This part carries a turntable motor on a cantilever and houses its encoder. Heights are on the motor's axis, from the bearing's upper face.

- Motor housing above, ending at -130: 160 across, six M4 threads on a 151 circle, screwed from below.
- The stator, 142 across, sticks out of it to -149, and its windings to -155.
- Cantilever's top at -210: four M8 screws from below at x, y = ±38, and two 6 mm dowels at y = ±38.
- Encoder ring, 75 across, from -165 to -177. Its read head, 14 x 30 x 22 high, stands 45.3 off the axis on two M3 screws 20 apart.
- The encoder's angled socket needs a flat outside, with M3 screws 22 apart.
- Keep 50 open on the axis.

Load: 640 N and 112 N m. 15 a year.

It continues the motor's round body, so I turn it from 6061 tube and mill the foot.

The top bore is 142.04 and centres on the protruding stator, with a step at -149.1 just under the iron. Below that, 138 clears the windings, and a 112 chamber holds the encoder. The read head's far corners lie 54.4 from the axis, 1.6 inside its wall.

The M4 screws need access from below. A 34 high flange, 160 across, takes them, and under it the foot shrinks to an octagon 124 across flats. Its corners reach 67 from the axis, while the screw heads start at 72. One flat seats the socket.

The floor is 24 thick, enough for M8 threads 15 deep and for the dowels. At 112 N m each M8 screw sees about 520 N sideways. A 50 hole leaves the axis open.

CAD program (build123d, mm):

```python
"""Pedestal."""

from math import cos, hypot, radians, sin
from build123d import *

Y = Vector(0, 1, 0)
Z = Vector(0, 0, 1)
SIDES = (-1, 1)
HANGING = (Align.CENTER, Align.CENTER, Align.MAX)
PITCH = {2: 0.4, 2.5: 0.45, 3: 0.5, 4: 0.7, 5: 0.8, 6: 1, 8: 1.25, 12: 1.75, 20: 2.5}  # ISO metric coarse
CLEARANCE = {2.5: 2.9, 3: 3.4, 4: 4.5, 5: 5.5, 6: 6.6, 8: 9}
LEAD_IN = 0.5  # chamfer on bores, spigots and shaft ends
BOND = 0.04
DOWELS = {"Dowel": (6, 16, 10), "Small dowel": (4, 12, 7)}


def spaced(count, pitch):
    """Even places about zero."""
    return [(k - (count - 1) / 2) * pitch for k in range(count)]


def ring_of(count, diameter, z, start=0):
    """The points of a bolt circle."""
    return [(diameter / 2 * cos(radians(start + k * 360 / count)), diameter / 2 * sin(radians(start + k * 360 / count)), z) for k in range(count)]


def corners(a, b, z, x=0, y=0):
    """The four points (x ± a, y ± b, z)."""
    return [(x + i * a, y + j * b, z) for i in SIDES for j in SIDES]


MOTOR_SOCKET, ENCODER_SOCKET = "Angled socket", "Encoder socket"
SOCKETS = {MOTOR_SOCKET: dict(d=20, high=15, reach=58, screws=29, hole=8), ENCODER_SOCKET: dict(d=14, high=11, reach=46, screws=22, hole=6.5)}  # M17 and M12, with their plugs
MOTOR_D = 160
ENCODER_GAP = 0.8
C_ENCODER = (60, 75)
READER = (14, 30, 22)
BOOM_Z = 716
BOOM_HIGH = 120
C_Z = 1046
C_BOLT_CIRCLE = 151
C_BOTTOM = -130  # the housing ends where the boring bar does, and the pedestal takes the stator's lower end
C_MOTOR = dict(outer=142, gap=114, bore=65, stack=112, coil=6, top=-37, slots=36, poles=42)
C_BORE = 50
PEDESTAL_FLATS, PEDESTAL_FLANGE, PEDESTAL_ROOM, PEDESTAL_FLOOR, PEDESTAL_BOLTS = 124, 34, 112, -186, 38
PEDESTAL_BOTTOM = BOOM_Z + BOOM_HIGH - C_Z
PEDESTAL_PORT_Z, PEDESTAL_ROUND = PEDESTAL_FLOOR + 5, 136


def facing(point, way):
    """The place of a hole or screw that goes in along way."""
    return Location(Plane(Vector(point), z_dir=-Vector(way)))


def flat_at(origin, x_dir, z_dir):
    return Location(Plane(Vector(origin), x_dir=x_dir, z_dir=z_dir))


def boss(points, way, d, long, mode=Mode.ADD):
    with Locations(*[facing(p, way) for p in points]):
        Cylinder(d / 2, long, align=HANGING, mode=mode)


def drill(points, way, d, depth):
    boss(points, way, d, depth, Mode.SUBTRACT)


def tap(points, way, size, depth):
    """Blind threads, drilled three pitches deeper."""
    drill(points, way, size, depth)
    drill(points, way, round(size - PITCH[size], 1), depth + 3 * PITCH[size])


def dowel_seats(points, way, name="Dowel"):
    d, _, pressed = DOWELS[name]
    drill(points, way, d, pressed + 1)


def socket_screws(name):
    return [(x, 0, 0) for x in spaced(2, SOCKETS[name]["screws"])]


def socket_holes(name, place, wall, thread=7):
    """The hole for a lead, and the threads for the socket that stands over it."""
    way = place.position - (place * Pos(0, 0, 1)).position
    drill([place.position], way, SOCKETS[name]["hole"], wall)
    tap(seen_from(place, socket_screws(name)), way, 3, thread)


def chamfered(profile):
    """A profile of (r, z) points, in which (r, z, c) stands for a corner with a chamfer c."""
    points = []
    for k, p in enumerate(profile):
        for q in (profile[k - 1], profile[(k + 1) % len(profile)]) if len(p) > 2 else ():
            share = p[2] / hypot(q[0] - p[0], q[1] - p[1])
            points.append((p[0] + (q[0] - p[0]) * share, p[1] + (q[1] - p[1]) * share))
        if len(p) == 2:
            points.append(p)
    return points


def turned(profile, mode=Mode.ADD):
    with BuildSketch(Plane.XZ) as half:
        Polygon(*chamfered(profile), align=None)
    revolve(half.sketch, Axis.Z, mode=mode)


def seen_from(frame, points):
    """Points of a frame, in the coordinates in which the frame itself is given."""
    return [tuple((frame * Pos(*p)).position) for p in points]


def reader_place(encoder):
    """From the axis to the middle of a ring encoder's read head."""
    return encoder[1] / 2 + ENCODER_GAP + READER[0] / 2


def reader_bolts(encoder, z):
    return [(reader_place(encoder), y, z) for y in spaced(2, 20)]


PEDESTAL_STEP = C_MOTOR["top"] - C_MOTOR["stack"] - 0.1  # it stands under the stator's iron
PEDESTAL_CUP = C_MOTOR["top"] - C_MOTOR["stack"] - C_MOTOR["coil"] - 2
PEDESTAL_PROFILE = [(PEDESTAL_ROOM / 2, PEDESTAL_CUP, LEAD_IN), (C_MOTOR["outer"] / 2 - 2, PEDESTAL_CUP), (C_MOTOR["outer"] / 2 - 2, PEDESTAL_STEP), ((C_MOTOR["outer"] + BOND) / 2, PEDESTAL_STEP),
                    ((C_MOTOR["outer"] + BOND) / 2, C_BOTTOM, LEAD_IN), (MOTOR_D / 2, C_BOTTOM, LEAD_IN),
                    (MOTOR_D / 2, C_BOTTOM - PEDESTAL_FLANGE, LEAD_IN), (PEDESTAL_ROUND / 2, C_BOTTOM - PEDESTAL_FLANGE), (PEDESTAL_ROUND / 2, PEDESTAL_BOTTOM), (C_BORE / 2, PEDESTAL_BOTTOM, LEAD_IN),
                    (C_BORE / 2, PEDESTAL_FLOOR), (PEDESTAL_ROOM / 2, PEDESTAL_FLOOR)]
PEDESTAL_SOCKET, PEDESTAL_DOWELS = flat_at((0, PEDESTAL_FLATS / 2, PEDESTAL_PORT_Z), Z, Y), [(0, s * PEDESTAL_BOLTS, PEDESTAL_BOTTOM) for s in SIDES]

with BuildPart() as pedestal:
    turned(PEDESTAL_PROFILE)
    with BuildSketch(Plane.XY.offset(PEDESTAL_BOTTOM)):
        Circle(MOTOR_D / 2)
        RegularPolygon(PEDESTAL_FLATS / 2, 8, major_radius=False, rotation=22.5, mode=Mode.SUBTRACT)
    extrude(amount=C_BOTTOM - PEDESTAL_FLANGE - PEDESTAL_BOTTOM, mode=Mode.SUBTRACT)
    drill(ring_of(6, C_BOLT_CIRCLE, C_BOTTOM), -Z, CLEARANCE[4], PEDESTAL_FLANGE)
    tap(corners(PEDESTAL_BOLTS, PEDESTAL_BOLTS, PEDESTAL_BOTTOM), Z, 8, 15)
    tap(reader_bolts(C_ENCODER, PEDESTAL_FLOOR), -Z, 3, 9.5)
    socket_holes(ENCODER_SOCKET, PEDESTAL_SOCKET, 9)
    dowel_seats(PEDESTAL_DOWELS, Z)

result = pedestal.part
```
